Liquid is drawn in and pushed out of this chamber by a diaphragm. Datum: where the shaft's axis crosses the diaphragm's middle plane; x runs outward, z up.

- Rim at x = 0, closing metal to metal on an equal rim: radius 146 mm, 7 mm edge, 15° back for a V-clamp. Between them they squeeze a rubber bead 8.4 thick and 5.2 wide at radius 138.5, and a 4.5 mm web inside it.
- The clamp's 18 mm round lugs, centred at radius 163 in the plane x = 0, must swing past.
- A 160 mm plate moves 29 mm each way; its hub reaches x = 76.4.
- Joints at x = 51: lower at z = -216, upper at z = 185. Flanges: radius 54, 4.2 mm edge, 20° back; clamp lips reach in to radius 49.3.
- A 57 mm ball rests with its centre 14 mm above the lower joint and must pass 6 mm solids. The upper joint holds a seat, 78 mm across with a 91 x 4 mm rim, 13 high, 0.8 proud. The lower flange closes on an equal seat, which lies in the manifold below, carries the ball and is also 0.8 proud.
- 8.6 bar, pulsing; 6,000 a year.

A dome suits the pressure and the moving plate. At 145 mm outer radius and 6 mm wall, its membrane stress is 0.86 x 145/(2 x 6) = 10 MPa. The rim bends and is the weak place, so a thicker band blends it into the dome.

I gravity die cast it in aluminium A356 round one sand core, with both necks in the same piece. The lower neck, 94 mm across, holds the ball: four 6 mm ribs guide it at 30 mm radius and stop it after 13 mm. The upper neck is a 65 mm pipe ending in the seat's collar.

Both necks stand close to the rim. The lower one is bevelled and the upper collar notched, so that the clamp's lugs can turn past.

The bead's groove is 3.5 mm deep, half of the 7 mm that gives 17% squeeze. The lip inside it is rounded to 4 mm, since the diaphragm rolls over it. Rim and joints are milled; each casting is pressure tested and painted.

CAD program (build123d, mm):

```python
"""Liquid chamber. The origin is the whole pump's: the brief's datum lies at x = 92, y = 0, z = 333."""

from functools import cache
from math import radians, sin, sqrt, tan
from build123d import *

AXIS_Z, LEG_X, DIAPHRAGM_X = 333, 143, 92
LOWER_JOINT_Z = 117
UPPER_JOINT_Z = 518
BALL_LIFT = 13
CAST_WALL = 6
PIPE_R = 32.5
FLANGE_R, FLANGE_RIM, FLANGE_TAPER, COLLAR_R, COLLAR = 54, 4.2, 20, 47.5, 20.5
BALL_R = 28.5
CAGE_R = 30
CAGE_RIB = 6
SEAT_BORE_R = 22
SEAT_HEIGHT = 13
SEAT_RIM = 4
SEAT_SQUEEZE = 0.8
SEAT_CONE, SEAT_ANGLE, RECESS_R, POCKET_R = 5, 35, 47, 39.2
SEAT_TOP_R = SEAT_BORE_R + SEAT_CONE * tan(radians(SEAT_ANGLE))
BALL_Z = SEAT_SQUEEZE + (BALL_R / sin(radians(SEAT_ANGLE)) - SEAT_TOP_R / tan(radians(SEAT_ANGLE))) - 0.1
DOME_R, DOME_X, BOSS_R, BOSS_X, NECK_R = 145, 46, 32, 206.5, 47
RIM_R, RIM, RIM_TAPER, LIP_R, GROOVE_R, GROOVE_DEPTH = 146, 7, 15, 131, (135, 142), 3.5
PINCH = 3.6
LIP_ROUND, GROOVE_ROUND = 4, 0.8  # the diaphragm rolls over the lips' radius
CUT, KEEP = Mode.SUBTRACT, Mode.INTERSECT


def outline(points):
    """A flat face through (u, v) corners; a third number rounds that corner."""
    area = sum(a[0] * b[1] - a[1] * b[0] for a, b in zip(points, points[1:] + points[:1]))
    face = Face(Wire.make_polygon([p[:2] for p in points[::1 if area > 0 else -1]]))
    for u, v, radius in (p for p in points if len(p) > 2):
        face = face.fillet_2d(radius, [face.vertices().sort_by_distance((u, v, 0))[0]])
    return face


def turned(points, plane=Plane.XY, mode=Mode.ADD):
    """Revolves (radius, height) corners about the plane's normal."""
    return revolve(plane.location * (Plane.XZ * outline(points)), Axis(plane.origin, plane.z_dir), mode=mode)


def prism(points, plane, start, end, taper=0, mode=Mode.ADD):
    """Extrudes corners drawn on a plane from one offset to another; it narrows by the taper."""
    base = plane.offset(start) if end > start else plane.offset(start).reverse()
    solid = Solid.extrude(plane.offset(start).location * outline(points), plane.z_dir * (end - start))
    return add(solid.draft(solid.faces().filter_by(base, reverse=True), base, taper) if taper else solid, mode=mode)


def peg(places, d, plane, start, end, taper=0, mode=Mode.ADD):
    """Round bosses or holes at one or more places on a plane, of diameter d at their start."""
    tip = d / 2 - abs(end - start) * tan(radians(taper))
    one = Solid.revolve(Plane.XZ * outline([(0, start), (d / 2, start), (tip, end), (0, end)]), 360, Axis.Z)
    add([plane.location * Pos(*at) * one for at in (places if isinstance(places, list) else [places])], mode=mode)


def blended(one, other, radius):
    """Two bodies as one, with a fillet where they meet."""
    both = one + other
    return both.fillet(radius, new_edges(one, other, combined=both))


def body(feature, *sizes):
    """A feature on its own, to be blended into another."""
    with BuildPart(mode=Mode.PRIVATE) as part:
        feature(*sizes)
    return part.part


def flange_z(r):
    return FLANGE_RIM + (FLANGE_R - r) * tan(radians(FLANGE_TAPER))


def rim_x(r):
    return RIM + (RIM_R - r) * tan(radians(RIM_TAPER))


def leg(z):
    return Plane.XY.shift_origin((LEG_X, 0, 0)).offset(z)


def flange(z, neck_r):
    """The tapered flange above a clamped joint."""
    turned([(0, 0), (FLANGE_R, 0), (FLANGE_R, FLANGE_RIM, 1), (neck_r, flange_z(neck_r), 2), (neck_r, 12), (0, 12)], leg(z))


def collar(z):
    """The flange and seat housing below a clamped joint."""
    turned([(0, 0), (FLANGE_R, 0), (FLANGE_R, -FLANGE_RIM, 1), (COLLAR_R, -flange_z(COLLAR_R), 1.5), (COLLAR_R, -COLLAR, 2), (0, -COLLAR - 4)], leg(z))


def seat_pocket(z):
    for r, depth in (RECESS_R, SEAT_RIM - SEAT_SQUEEZE), (POCKET_R, SEAT_HEIGHT - SEAT_SQUEEZE):
        peg((0, 0), 2 * r, leg(z), 0, -depth, mode=CUT)


def ball_cage(z):
    """Takes four ribs out of a core: they guide the ball and stop its lift."""
    stop = BALL_Z + BALL_LIFT + BALL_R * sqrt(2)
    rib = [(50, 3), (CAGE_R + 4, 3), (CAGE_R, 9), (CAGE_R, stop - CAGE_R), (16, stop - 16, 2), (16, stop - 9, 2), (50, stop + 20)]
    for angle in range(0, 360, 90):
        prism(rib, Plane(leg(z).location * Rot(90, angle, 0)), -CAGE_RIB / 2, CAGE_RIB / 2, mode=CUT)


ON_AXIS = Plane.YZ.shift_origin((0, 0, AXIS_Z))


def dome(inset):
    with BuildPart() as part:
        with BuildSketch(Plane.XZ), Locations((DOME_X, AXIS_Z)):
            Circle(DOME_R - inset)
            with Locations((DIAPHRAGM_X - DOME_X, 0)):
                Rectangle(DOME_R, DOME_R, align=Align.MIN, mode=KEEP)
        revolve(axis=Axis((0, 0, AXIS_Z), (1, 0, 0)))
    return part.part


def parted(points, reach, taper, mode=Mode.ADD):
    """Extrudes corners both ways from the castings' parting plane, with draft."""
    half = prism(points, Plane.XZ, 0, reach, taper, Mode.PRIVATE)
    add(half + mirror(half, Plane.XZ, mode=Mode.PRIVATE), mode=mode)


def lower_neck(inset):
    """Bevelled outside where it runs into the dome, and relieved inside for the large clamp's lugs."""
    inner, outer, flat = LEG_X - NECK_R - 2 + inset, LEG_X + NECK_R + 2 - inset, LEG_X - PIPE_R + inset
    with BuildPart() as part:
        peg((0, 0), 2 * (NECK_R - inset), leg(0), LOWER_JOINT_Z, AXIS_Z - 45)
        parted([(inner, 100), (outer, 100), (outer, 204), (outer - 24, 300), (flat, 300), (flat, 178 - inset / 3, 6), (inner, 153 - inset / 3)], 50, 1.5, KEEP)
    return part.part


@cache
def liquid_chamber_body():
    neck = blended(body(peg, (0, 0), 2 * PIPE_R, leg(0), AXIS_Z + 30, UPPER_JOINT_Z - 10), body(collar, UPPER_JOINT_Z), 4)
    with BuildPart() as chamber:
        add(blended(dome(0), neck, 5))
        add(lower_neck(0))
        turned([(0, 170), (BOSS_R, 170), (BOSS_R, BOSS_X - 1.5, 1), (0, BOSS_X)], ON_AXIS)
        turned([(120, 0), (RIM_R, 0), (RIM_R, RIM, 1), (136.5, rim_x(136.5), 3), (120, 35)], ON_AXIS.offset(DIAPHRAGM_X))  # a band blends the rim into the dome
        flange(LOWER_JOINT_Z, NECK_R)
        x, z = LEG_X - COLLAR_R, UPPER_JOINT_Z - COLLAR
        parted([(x - 1, z + 13), (x + 11.3, z - 3), (x - 1, z - 3)], 40, -1.5, CUT)  # lets the large clamp's lugs turn past
    return chamber.part


@cache
def liquid_chamber_core():
    with BuildPart() as core:
        add(lower_neck(CAST_WALL))
        ball_cage(LOWER_JOINT_Z)
        add(dome(CAST_WALL))
        peg((0, 0), 2 * (PIPE_R - CAST_WALL), leg(0), AXIS_Z + 30, UPPER_JOINT_Z)
        turned([(0, 170), (BOSS_R - CAST_WALL + 1, 170), (BOSS_R - CAST_WALL, BOSS_X - 8, 4), (0, BOSS_X - 7)], ON_AXIS)
    return core.part


def bead_groove(plane):
    """The groove for the diaphragm's bead, and the rounded lip that pinches its web."""
    inner, outer = GROOVE_R
    turned([(120, 0), (outer, 0), (outer, GROOVE_DEPTH, GROOVE_ROUND), (inner, GROOVE_DEPTH, GROOVE_ROUND), (inner, PINCH / 2), (120, PINCH / 2)], plane, CUT)
    fillet(edges().filter_by(GeomType.CIRCLE).sort_by_distance(plane.from_local_coords((LIP_R - 1, 0, PINCH / 2)))[0], LIP_ROUND)


with BuildPart() as chamber:
    add(liquid_chamber_body())
    add(liquid_chamber_core(), mode=CUT)
    bead_groove(ON_AXIS.offset(DIAPHRAGM_X))
    seat_pocket(UPPER_JOINT_Z)

result = chamber.part
```
